- Drone tail beam: holds one end of a rotor ring and two fins, the lower a landing leg.
- x left of the centreline, y aft, z up; tilt axis at y 404, z 0.
- **Body:** plywood rib with its outer face at x 72, back to y 277; 12 mm cross tube at y 249, z 14; 4 mm pin at y 269, z -14. Skins end at y 300.
- **Bearing block:** 25 mm nose, x 113 to 124; 42 x 8 lugs to x 130.3; two M3 screws from below at x 127.15, y 404 ± 17.
- **Cover:** closes the underside below z 0, out to x 149, y 379 to 437; one M3 screw from below at x 137, y 430.
- **Crank:** x 131.5 to 137.5, reach 16, swings 90°, stopped 3° past each end. Its 5 mm rod runs from a ball at x 143.5, 12 mm from the tilt axis, to one at x 101, 12 mm from the servo's axis at y 217, z 14; at mid-travel both balls hang straight below their axes.
- **Fins:** from x 146, z 0, leaning 37° and 137° from upright; they begin 28 mm out, y 350 to 468.
- **Loads:** 98 N upward at the lower fin's tip, x 261, y 471; servo stall, 3.2 N·m.
- Outdoors; 60 a year.

A landing bends the boom where the skins end by 98 N x 0.171 m = 17 N·m. The root therefore reaches 60 mm forward between the skins as a box against the rib. Cross tube and pin enter it 34 mm apart and set its angle, but cannot keep it from nodding alone: a landing turns it about them by 98 N x 0.212 m = 21 N·m, which puts 610 N on the pin, or 64 MPa on 4 x 2.4 mm, more than the 40 that PA12 surely bears. The glue between box and rib must hold this. Over some 37 x 60 mm, less the holes, it is sheared by about 1 MPa at the corners, where glued PA12 and birch plywood hold over 2.

The fin's tip lies 162 mm outside the box's middle, so a landing also twists the root by 98 N x 0.162 m = 16 N·m. The cross tube takes this in the box's two side walls, 51 mm apart: 314 N on each, or 11 MPa on 12 x 2.4 mm, where PA12 bears over 40.

The rod must run inside, so the front is hollow, with walls of about 1.7 mm behind the skins. The box has 1.2 mm above and below, where the skins back it, and 1.6 to 3.4 mm at the sides. The boom stays solid round the pivot, where block and screws bear, apart from pockets for block, crank and rod. Behind that it is hollow again.

The underside is open from y 379 to 437, so the bearing block goes in from below and its screws can be reached. A wedge beside the crank forms both stops. A hole in the outer wall admits the screw of the rod's ball.

Each fin gets a faired stub with a 15 mm spigot. Sintering PA12 makes all these hollows in one piece, with no tool to pay for over 60 parts.

The part in CadQuery (millimetres):

```python
"""Left boom."""

import math
import cadquery as cq

UP, DOWN = 1, -1
DATUM_Z = 130  # front tilt line above the ground
SKIN = 1.0
BOND = 0.15  # glue line
SEAM = 0.05  # half the glue line between an upper and a lower skin
EDGE = SKIN + 0.25  # half the thickness of a trailing edge
CORE = SKIN + BOND  # from the outer surface to what is bonded inside it
WALL = 1.2  # of printed shells
PLY = 3
THROUGH = 300  # length of a cut that goes through everything
ROOT_X, TIP_X = 324, 876  # joints to the body and to the winglet
ROOT_LEAD, ROOT_TRAIL = -33, 271
LEAD_SWEEP = 26.5
TRAIL_SWEEP = 13.3
ROOT_THICK, TIP_THICK = 40, 18
SHARE = {UP: 0.56, DOWN: 0.44}  # of the thickness, above and below the chord
THICKEST = 0.3  # of the chord
SPIGOT = 10  # a fin's spigot is 1.5 times as long
BODY = [
    (-462, 47, -24, -54, 75, 2.0, 34, 0.45),
    (-400, 55, -3, -63, 78, 1.5, 40, 0.65),
    (-340, 65, 13, -67, 84, 1.4, 44, 0.8),
    (-280, 80, 27, -69, 95, 1.4, 48, 0.9),
    (-220, 99, 38, -69, 110, 1.4, 52, 0.96),
    (-160, 127, 47, -67, 130, 1.5, 56, 1),
    (-120, 161, 52, -66, 145, 1.6, 58, 1),
    (-70, 207, 56, -64, 160, 1.8, 58, 1),
    (0, 268, 59, -60, 176, 2.1, 48, 1),
    (85, 335, 57, -54, 186, 2.7, 24, 1),
    (150, 350, 52, -48, 187, 3.5, 16, 1),
    (210, 350, 44, -41, 178, 4.8, 16, 1),
    (260, 350, 35, -34, 160, 6.2, 16, 1),
    (300, 350, 27, -29, 144, 7.0, 16, 1),
]
NOSE_Y, WAIST_Y = BODY[0][0], BODY[-1][0]  # joints to the nose cap and to the booms
DROOP, DROOP_FROM = 40, -40  # the parting line sinks toward the nose
TAIL_FILLET = [(200, 241.6), (178, 243.5), (160, 257), (147, 275), (140, WAIST_Y)]
BOOM = [(314, 93, 142, 25, 27.5, 0.25), (334, 104, 148, 23, 26, 0.7), (356, 112, 153.5, 21.5, 24.5, 1), (378, 117.5, 158.5, 20.5, 23, 1), (404, 121, 162.5, 20, 22, 1),
        (428, 123, 165, 17.5, 20, 1), (450, 130, 165, 13, 15, 1), (465, 135, 164, 8, 9, 1), (472, 141, 160, 2.5, 2.5, 1)]
BOOM_COVER, BOOM_SCREW = (149, 379, 437), (137, 430)  # under the rear pivot: to x, from y to y
BOOM_TAIL_Y, BOOM_SCREW_BOSS = 426.5, 9.6  # the boom is hollow again from here, round the cover's screw
FIN_X, FIN_LEANS = 146, (37, 137)  # from upright; the lower pair are the rear legs
FIN = [(3, 335, 460, 12), (28, 349.5, 468, 11.5), (163, 429, 509, 7), (169, 435, 510, 5.5), (171, 442, 508, 2.6)]  # along it: leading edge, trailing edge, thickness
REAR_Y = 404
BAY_R = 113
REAR_TILT = 48
FRONT_TRAVEL, REAR_TRAVEL = 105, 90
BEARING_X = BAY_R
BLOCK_D, BLOCK_NOSE, BLOCK_BAR, BLOCK_SCREWS = 25, 11, (42, 8), 34
THRUST_FLANGE = (20, 1)
CRANK_X, CRANK_THICK, CRANK_HUB_R, CRANK_R, ARM_END_R = 131.5, 6, 9, 12, 4
END_PLAY = 0.2
BLOCK_LUG = CRANK_X - END_PLAY - THRUST_FLANGE[1] - BEARING_X - BLOCK_NOSE
CRANK_UPRIGHT = 45  # the tilt at which crank and servo arm stand square to their rod
CRANK_GAP, CRANK_ROOM_R = 0.8, CRANK_R + ARM_END_R + 0.6  # from the rear crank to the boom's wall; room for a crank's swing
OVERRUN, STOP_TIP_R = 3, 12.2  # hard stops lie so many degrees past each end of the travel; radius at which their faces begin
HEEL = (15.5, BLOCK_BAR[1] / 2)
FLANK_LEAN, HEEL_LEAN = math.degrees(math.acos((CRANK_HUB_R - ARM_END_R) / CRANK_R)), FRONT_TRAVEL + OVERRUN - CRANK_UPRIGHT  # angles of the crank's flank and heel, from its eye
REAR_STOP = [(-26, 8), (-26, -1), (-20, -6.8), (-9, -6.8), (-9, 8)]  # hangs in the left boom: y and z from the pivot
BALL_FOOT = 6
LINK_X = CRANK_X + CRANK_THICK + BALL_FOOT
SERVO_ARM_Z = 17
BRACKET = (62, 27, 6)
REAR_SERVO_Y = 217
REAR_SERVO_Z = 14
REAR_LINK_X = 101
ROD_SLEEVE = 5  # carbon tube bonded over the long rear rod
SERVO_RIB = BALL_FOOT + SERVO_ARM_Z + BRACKET[2] + PLY / 2  # from a servo's ball to the middle of its rib
AFT_RIB_X, AFT_RIB_Y = REAR_LINK_X - SERVO_RIB, (112, 277)
TAIL_SPAR = (249, 14, 12)
BOOM_FRONT, BOOM_BOX_X, BOOM_PIN, BOOM_PIN_AT = 240, 126, (4, 8), (269, -14)  # a boom's root reaches forward along the aft rib


def tan(degrees):
    return math.tan(math.radians(degrees))


def polar(radius, degrees):
    return radius * math.cos(math.radians(degrees)), radius * math.sin(math.radians(degrees))


def steps(first, last, count):
    return [first + (last - first) * k / count for k in range(count + 1)]


def between(rows, at):
    """The row at a place between the given ones, on smooth curves through them."""

    def rate(k, i):
        near = [(rows[j + 1][0] - rows[j][0], rows[j + 1][i] - rows[j][i]) for j in (k - 1, k) if 0 <= j < len(rows) - 1]
        return sum(rise / run**2 for run, rise in near) / sum(1 / run for run, _ in near)

    k = min(max(sum(row[0] <= at for row in rows) - 1, 0), len(rows) - 2)
    run = rows[k + 1][0] - rows[k][0]
    t = (at - rows[k][0]) / run
    return [
        (1 + 2 * t) * (1 - t) ** 2 * rows[k][i] + t * t * (3 - 2 * t) * rows[k + 1][i] + t * (1 - t) * run * ((1 - t) * rate(k, i) - t * rate(k + 1, i))
        for i in range(1, len(rows[0]))
    ]


def outline(*runs):
    """A closed wire: a spline through each run of points, and straight lines from run to run."""
    runs = [[cq.Vector(*p) for p in run] for run in runs]
    edges = []
    for run, after in zip(runs, runs[1:] + runs[:1]):
        edges.append(cq.Edge.makeSpline(run, parameters=[float(k) for k in range(len(run))]))
        if (run[-1] - after[0]).Length > 1e-6:
            edges.append(cq.Edge.makeLine(run[-1], after[0]))
    return cq.Wire.assembleEdges(edges)


def loft(sections, ruled=False):
    return cq.Workplane(obj=cq.Solid.makeLoft(sections, ruled))


def lead(x):
    return ROOT_LEAD + (x - ROOT_X) * tan(LEAD_SWEEP)


def trail(x):
    return ROOT_TRAIL + (x - ROOT_X) * tan(TRAIL_SWEEP)


def thick(x):
    return ROOT_THICK + (TIP_THICK - ROOT_THICK) * (x - ROOT_X) / (TIP_X - ROOT_X)


def camber(u, height, edge=EDGE):
    """Height of a wing's surface over its chord, at u of the chord; it runs out flat at the trailing edge."""
    u = min(max(u, 0), 1)
    naca = 2.969 * math.sqrt(u) - 1.26 * u - 3.516 * u**2 + 2.843 * u**3 - 1.036 * u**4
    return height * naca * (1 - math.exp((u - 1) / 0.06)) + edge * u


def foil(front, back, height, edge, end=1):
    """Points (y, z) of one surface from the nose to "end" of the chord."""
    points = []
    for t in steps(0, 1, 24):
        u = end * (1 - math.cos(t * math.pi * 0.8)) / (1 - math.cos(math.pi * 0.8))
        points.append((front + u * (back - front), camber(u, height, edge)))
    return points


def parting(y):
    return -DROOP * max((DROOP_FROM - y) / (DROOP_FROM - NOSE_Y), 0) ** 1.6


def body_row(y):
    return between(BODY, y)


def half_width(y, inset=0):
    return body_row(y)[0] - inset * math.hypot(1, body_row(y + 0.5)[0] - body_row(y - 0.5)[0])


def body_z(x, y, side, inset=0):
    """Height of the body's upper or lower surface: a hump on the wing's root, rounded off at the edge."""
    _, spine, belly, hump, full, edge_round, flank = body_row(y)
    crown, full = (spine - parting(y), full) if side == UP else (parting(y) - belly, full + 1.5)

    def plateau(x):
        wing = flank * camber(max((y - lead(x)) / (trail(x) - lead(x)), THICKEST), SHARE[side] * thick(max(x, 0.8 * ROOT_X)))
        return wing + (crown - wing) * max(1 - (math.hypot(x, 2) / hump) ** full, 0) ** 2

    x = abs(x)
    height = max(plateau(x) - inset * math.hypot(1, plateau(x + 0.5) - plateau(x - 0.5)), EDGE - SKIN)
    inward = min(max(half_width(y, inset) - x, 0) / edge_round, 1)
    return parting(y) + side * (SEAM + (height - SEAM) * math.sqrt(1 - (1 - inward) ** 3))


def block(x, y, z):
    """A box between two values on each axis."""
    return cq.Workplane(origin=(x[0], y[0], z[0])).box(x[1] - x[0], y[1] - y[0], z[1] - z[0], centered=False)


def round_bar(diameter, start, way, length):
    return cq.Workplane(cq.Plane(start, normal=way)).circle(diameter / 2).extrude(length)


INSERT_M3 = (4, 5.5)
HEAD_M3 = 6.4
BLOCK_SCREW_X = BEARING_X + BLOCK_NOSE + BLOCK_LUG / 2


def lug_relief():
    """Clears the fillets between a bearing block and its lugs."""
    return block((BEARING_X + BLOCK_NOSE - 0.2, CRANK_X), (-BLOCK_D / 2 - 1, BLOCK_D / 2 + 1), (0, BLOCK_BAR[1] / 2 + 1.2))


def crank_way(tilt):
    return cq.Vector(0, *polar(1, tilt - CRANK_UPRIGHT)[::-1])


def crank_room(start, length, way, ends):
    """A crank's swing, along x. The wedge that it leaves stops the crank's flank at the first end and its heel at the second"""
    swing = round_bar(2 * CRANK_ROOM_R, start, (1, 0, 0), length)
    wedge = swing
    for end, lean, distance in zip(ends, (FLANK_LEAN, HEEL_LEAN), (CRANK_HUB_R, HEEL[1])):
        facing = crank_way(end - way * lean) * way
        plane = cq.Plane(cq.Vector(*start) + facing * distance, xDir=(1, 0, 0), normal=facing)
        wedge = wedge.intersect(cq.Workplane(plane).rect(4 * CRANK_ROOM_R, 4 * CRANK_ROOM_R).extrude(4 * CRANK_ROOM_R))
    wedge = wedge.cut(round_bar(2 * STOP_TIP_R, start, (1, 0, 0), length))
    return swing.cut(wedge)


BOOM_ROOT = (WAIST_Y + BOND, 82, TAIL_FILLET[-1][0], body_z(0, WAIST_Y, UP), -body_z(0, WAIST_Y, DOWN), 0)
BOOM_SPIGOT = CORE + 0.1
BOOM_BOX = [(y, AFT_RIB_X + PLY / 2 + BOND, BOOM_BOX_X, 2.4, 2.4) for y in (BOOM_FRONT, (BOOM_FRONT + AFT_RIB_Y[1]) / 2, AFT_RIB_Y[1])] + [
    (y, BOOM_ROOT[1] + BOOM_SPIGOT, BOOM_ROOT[2] - 7, 1.6, 3.4) for y in (WAIST_Y - 11, WAIST_Y + 1)]


def boom_section(y, inner, outer, top, bottom, rounded, inset=0):
    """The body's own section at the waist, turning into an oval with a flat side toward the ring."""
    _, first, last, spine, belly, _ = BOOM_ROOT
    runs = []
    for side, height, at_waist in ((DOWN, bottom, belly), (UP, top, spine)):
        run = []
        for s in (math.sin(t) for t in steps(0, math.pi / 2, 16)):
            waist = side * body_z(first + (last - first) * s, WAIST_Y, side) / at_waist
            oval = math.sqrt(1.003 - abs(1.76 * s - 0.76) ** 3)
            run.append((inner + inset + (outer - inner - (5 - 3 * rounded) * inset) * s, y, side * (height - inset) * (waist + (oval - waist) * rounded)))
        runs.append(run)
    return outline(runs[0], runs[1][::-1])


def box_section(y, inner, outer, inset):
    lower, upper = ([(x, y, body_z(x, y, side, inset)) for x in (inner + (outer - inner) * math.sin(t) for t in steps(0, math.pi / 2, 16))] for side in (DOWN, UP))
    return outline(lower, upper[::-1])


def fin_section(along, front, back, thickness, inset=0, end=1):
    points = foil(front + 2.2 * inset, back, 0.5 * thickness - inset, 0.7 - inset / 2, end)
    lower, upper = ([(-side * z, y, along) for y, z in points] for side in (DOWN, UP))
    return outline(lower[::-1], upper)


def fin_row(along):
    t = (along - FIN[1][0]) / (FIN[2][0] - FIN[1][0])
    return [a + (b - a) * t for a, b in zip(FIN[1], FIN[2])]


seat, lugs, pivot = BLOCK_BAR[1] / 2, BLOCK_BAR[0] / 2 + 0.3, (0, REAR_Y, 0)

# the root of a fin, with a hollow spigot
stub = (
    loft([fin_section(*row) for row in FIN[:2]])
    .union(loft([fin_section(*fin_row(FIN[1][0] + d), inset=CORE, end=0.7) for d in (-1, 1.5 * SPIGOT)]))
    .cut(loft([fin_section(*fin_row(FIN[1][0] + d), inset=CORE + 1.4, end=0.6) for d in (-9, 2 * SPIGOT)]))
)

boom = loft([boom_section(*row) for row in (BOOM_ROOT, *BOOM)])
for lean in FIN_LEANS:
    boom = boom.union(stub.rotate((0, 0, 0), (0, 1, 0), lean).translate((FIN_X, 0, 0)))
boom = boom.union(loft([box_section(y, inner, outer, CORE) for y, inner, outer, _, _ in BOOM_BOX], ruled=True))

mouth = [box_section(y + 0.5 * ((y > WAIST_Y) - (y == BOOM_FRONT)), inner + near, outer - far, CORE + WALL) for y, inner, outer, near, far in BOOM_BOX]
tail = loft([boom_section(y, *between(BOOM, y), inset=2.5) for y in (BOOM_TAIL_Y, BOOM_COVER[2] - 2, BOOM[6][0], BOOM[7][0] - 4)], ruled=True)
boom = (
    boom.cut(loft(mouth + [boom_section(*row, inset=1.7) for row in BOOM[:4]], ruled=True))
    .cut(round_bar(TAIL_SPAR[2] + BOND, (0, *TAIL_SPAR[:2]), (1, 0, 0), THROUGH))
    .cut(round_bar(BOOM_PIN[0] + BOND, (0, *BOOM_PIN_AT), (1, 0, 0), AFT_RIB_X + BOOM_PIN[1]))
    .cut(tail.cut(round_bar(BOOM_SCREW_BOSS, (*BOOM_SCREW, -DATUM_Z), (0, 0, 1), THROUGH)))  # hollow tail
    .cut(round_bar(BLOCK_D + 0.4, pivot, (1, 0, 0), CRANK_X + 1))
    .cut(round_bar(2 * CRANK_R + 11, (CRANK_X - CRANK_GAP, REAR_Y, 0), (1, 0, 0), 18.3 + CRANK_GAP))  # room for the crank
    .cut(block((BEARING_X + BLOCK_NOSE - 0.2, CRANK_X), (REAR_Y - lugs, REAR_Y + lugs), (-seat - 4, seat)))
    .cut(lug_relief().translate(pivot))
    .cut(block((CRANK_X - CRANK_GAP, BOOM_COVER[0] + 0.5), (BOOM[3][0] - 3, REAR_Y), (-CRANK_R - 5.3, 5)))  # way of the rod
    .cut(block((CRANK_X - 6, LINK_X), (BOOM[3][0] - 4, BOOM_COVER[1] + 1), (-CRANK_R - 5, -seat)))
)
for y in (-BLOCK_SCREWS / 2, BLOCK_SCREWS / 2):
    boom = boom.cut(round_bar(INSERT_M3[0], (BLOCK_SCREW_X, REAR_Y + y, seat), (0, 0, 1), INSERT_M3[1]))

boom = boom.cut(block((0, BOOM_COVER[0]), BOOM_COVER[1:], (-DATUM_Z, 0)))
boom = boom.cut(round_bar(INSERT_M3[0], (*BOOM_SCREW, 0), (0, 0, 1), INSERT_M3[1]))

highest_ball = cq.Vector(LINK_X, REAR_Y, 0) - crank_way(-OVERRUN) * CRANK_R
stop = (
    cq.Workplane("YZ", origin=(CRANK_X, REAR_Y, 0))
    .polyline(REAR_STOP)
    .close()
    .extrude(CRANK_THICK)
    .cut(crank_room((CRANK_X, REAR_Y, 0), CRANK_THICK, DOWN, (REAR_TRAVEL + OVERRUN, -OVERRUN)))
    .cut(round_bar(ROD_SLEEVE + 2 * CRANK_GAP, highest_ball, (REAR_LINK_X - LINK_X, REAR_SERVO_Y - REAR_Y, REAR_SERVO_Z), 50))  # way of the rod
)

result = boom.union(stop).cut(
    round_bar(HEAD_M3 + 1.2, cq.Vector(LINK_X, REAR_Y, 0) - crank_way(REAR_TILT) * CRANK_R, (1, 0, 0), 40)  # way for the link's screw
)
```
